- A small sprung wedge that takes the lift out of a sliding carriage; four per axis, 6,000 a year.
- y from the axis centre, z from the base underside.
- Slides along a 45 degree face under an anodised aluminium rail. The face runs from y 11.5, z 17.3 down and outward to y 15.5, z 13.3.
- Rests on a carrier's toe at z 13.4, which is 14.2 mm long and reaches out to y 14.4. The carrier's upright wall is at y 9.5. At assembly the carrier is set in height, by up to 0.4 mm each way, and screwed fast where the wedge has 0.05 mm left to that wall.
- A spring of 4 mm diameter, in a 4.2 mm hole through that wall at z 15.6, ends at y 6.5 and pushes outward with 32 N.
- Under overload it may give way by no more than 0.05 mm.
- Speed 150 mm/s, greased, 10 to 40 °C.

Pushed outward by 32 N, a 45 degree wedge draws the carriage down with about the same force and follows wear by itself. The piece slides on the rail all its life, so it is moulded in acetal with PTFE.

It is 16 mm long and 3.9 mm high, and its sloping face lies flat on the rail's. The normal force is 32 x √2 = 45 N on about 67 mm², or 0.67 MPa. A notch 0.35 mm deep at each end of the face leads it on and holds grease.

The back stands at y 9.55, so 0.05 mm remains to the wall as set: that is all it can yield before metal backs it. The carrier's height sets this gap, so it doesn't hang on the moulding's tolerance. Wear widens it: each 0.01 mm that the carriage sinks adds 0.01 mm, and each 0.01 mm worn off the sloping face adds 0.014 mm. A worn guide therefore misses the 0.05 mm until the carrier is set again. A peg 3.05 mm long reaches into the spring's hole and keeps the wedge in place lengthwise. It is 4 mm wide but only 3 mm high, so the wedge rests on the toe and doesn't hang in the hole.

CAD program (CadQuery, mm):

```python
"""Gib. A wedge on the carrier's toe; the spring behind its peg pushes it out under the rail."""

import cadquery as cq

RAIL_D, RAIL_Y, RAIL_Z = 8, 15.5, 19
NOTCH_W, NOTCH_DEPTH = 2, 0.35  # lead-ins and grease pockets
WAIST_Y = 9.5
GIB_Z = 13.4
GIB_L = 16
GIB_W = 5.4
GIB_H = 3.9
GIB_PEG = (4, 3)
GIB_BACK = WAIST_Y + 0.05  # as set: all that a gib can give way, and its room to grow when warm
SPRING_L = 13
SPRING_Z = 15.6


def rail_form(length, notches):
    """A rail's half, cut lengthwise, and the notches in the face that slides on it: one at each end, the others between."""
    end, top = length / 2 + NOTCH_W, RAIL_D / 2
    points = [(-end, 0), (-end, top)]
    for i in range(notches):
        x = i * length / (notches - 1) - length / 2
        points += [(x - NOTCH_W / 2, top), (x, top + NOTCH_DEPTH), (x + NOTCH_W / 2, top)]
    return points + [(end, top), (end, 0)]


back = cq.Workplane("XZ", origin=(0, GIB_BACK, 0))
rail = (
    cq.Workplane(cq.Plane(origin=(0, RAIL_Y, RAIL_Z), xDir=(1, 0, 0), normal=(0, 1, -1)))
    .polyline(rail_form(GIB_L, 2))
    .close()
    .extrude(RAIL_D, both=True)
)
peg = back.center(0, SPRING_Z).slot2D(*GIB_PEG).extrude(GIB_BACK - SPRING_L / 2)
gib = (
    back.center(0, GIB_Z + GIB_H / 2)
    .rect(GIB_L, GIB_H)
    .extrude(-GIB_W)
    .cut(rail)
    .union(peg)
)

result = gib
```
